On the cable side, a robot's wrist hangs in its fork on a ball bearing, 25 x 37 x 7. Design the piece that joins that bearing to the fork's cheek and lets the motor leads through.

Measure outward along the wrist axis from a datum just inside the cheek. The cheek runs from 0.5 to 7.5 mm and has a 28 mm H7 bore, with four M3 threads on a 36 mm circle. The bearing's inner ring lies from -8.5 to -1.5. It must float axially, since a reducer opposite locates the wrist.

In the cheek's outer face, 26 mm from the axis, lies the 10.7 mm head of a stop pin, which you must keep from falling out. A 4 mm gauge hole, 27 mm from the axis, must stay open.

Radial load about 110 N, swing ±120 degrees. The leads are 4.3 mm thick and flex inside. 1,500 a year.

Bearing seat and pilot must share one axis, so the piece is turned from C45 bar with both in one chucking, then drilled and blackened.

The seat is 24.99 mm, a sliding fit. Its shoulder stands at -0.9, which gives the inner ring 0.6 mm of float. The 28 mm neck centres the piece in the cheek.

The flange is 47 mm across and 2.5 thick. Its radius of 23.5 covers the inner 2.8 mm of the pin's head, which starts at 20.7, yet stops 1.5 mm short of the gauge hole, which starts at 25.

The bore is 20 mm, so the leads can flex freely. That leaves a 2.5 mm wall under the bearing. The load acts 5.5 mm from the cheek: 110 × 5.5 ÷ 905 mm³ is under 1 MPa, so the cable passage sets the size, not strength. Edges are chamfered 0.8 mm.

The model, in CadQuery:

```python
"""Wrist trunnion."""

import cadquery as cq

CLEARANCE = {2.5: 2.9, 3: 3.4, 4: 4.5, 5: 5.5, 8: 9}
FIT = 0.03
SUPPORT_Z, SUPPORT_FLOAT = -8.5, 0.6  # the support bearing's seat; its inner ring floats on the trunnion, since the reducer locates the link

cheek = 7.5
support = (25, 37, 7)
neck = 28
passage = 20
flange = (47, 2.5)
pcd = 36
m = 3
edge = 0.8

top = cheek + flange[1]
shoulder = SUPPORT_Z + support[2] + SUPPORT_FLOAT
seat_r = (support[0] - 0.01) / 2
neck_r = (neck - FIT) / 2
flange_r = flange[0] / 2
bore_r = passage / 2

# Half of the turned section, from (radius, z) points, with its outer corners chamfered
section = [
    (seat_r - edge, SUPPORT_Z),
    (seat_r, SUPPORT_Z + edge),
    (seat_r, shoulder),
    (neck_r - edge, shoulder),
    (neck_r, shoulder + edge),
    (neck_r, cheek),
    (flange_r - edge, cheek),
    (flange_r, cheek + edge),
    (flange_r, top - edge),
    (flange_r - edge, top),
    (bore_r + edge, top),
    (bore_r, top - edge),
    (bore_r, SUPPORT_Z + edge),
    (bore_r + edge, SUPPORT_Z),
]

result = (
    cq.Workplane("XZ")
    .polyline(section)
    .close()
    .revolve(360, (0, 0, 0), (0, 1, 0))
    # flange screws
    .faces(">Z")
    .workplane(origin=(0, 0, top))
    .polarArray(pcd / 2, 45, 360, 4)
    .hole(CLEARANCE[m])
)
```
